- Keeps gear grease from creeping into the motor where a sensor lead crosses a wall inside a robot joint.
- The wall is aluminium. Its port measures 3.6 × 6.4 mm with 1.6 mm corner radii, and is 4.9 mm deep. Only the rear 1.6 mm of that depth is closed all round; ahead of it, one long side is open.
- The lead is 1.3 mm thick and passes through the middle of the port.
- A plug of 5.4 × 2.5 mm is already on the lead, and goes through the port first. It must not be taken off to fit or remove this part.
- Up to 3 mm is free behind the wall.
- No pressure and no motion; mineral grease, warmth from the motor.
- Yearly need: 1,000.

The plug is far larger than the lead, so a closed grommet could not be threaded on. This bush is slit from its 1.3 mm hole to one end and closes round the lead once the plug has passed.

NBR withstands the grease. The outline is 3.8 × 6.6 mm, 0.2 mm larger each way than the port; the squeeze holds the bush in place and presses the slit shut. At 2 mm thick it fills the 1.6 mm of the port that is closed all round, and stands 0.4 mm out behind.

The shape is flat, so a laser cuts it from sheet and no mould is needed for 1,000 a year. The slit is a single cut, 0.15 mm wide, the width of the beam's kerf.

The model, in FreeCAD:

```python
"""Lead bush. Slit, to close round the output encoder's lead once the plug has passed. It keeps the grease in the gear chamber."""

import FreeCAD as App
import Part
from FreeCAD import Vector

SENSOR_LEAD_D = 1.3
LEAD_PORT = (3.6, 6.4)
LEAD_PORT_R = 1.6
BUSH_T, BUSH_SQUEEZE, BUSH_SLIT = 2, 0.2, 0.15


def lead_port(height, more=0):
    width, length = LEAD_PORT[0] + more, LEAD_PORT[1] + more
    port = Part.makeBox(width, length, height, Vector(-width / 2, -length / 2, 0))
    corners = [e for e in port.Edges if e.BoundBox.ZLength > height / 2]
    return port.makeFillet(LEAD_PORT_R + more / 2, corners)


lead = Part.makeCylinder(SENSOR_LEAD_D / 2, BUSH_T)
lead.rotate(Vector(0, 0, 0), Vector(0, 0, 1), 90)  # the seam lies in the slit
slit = Part.makeBox(BUSH_SLIT, LEAD_PORT[1], BUSH_T, Vector(-BUSH_SLIT / 2, 0, 0))
bush = lead_port(BUSH_T, BUSH_SQUEEZE).cut(lead).cut(slit)

result = bush.removeSplitter()
Part.show(result)
```
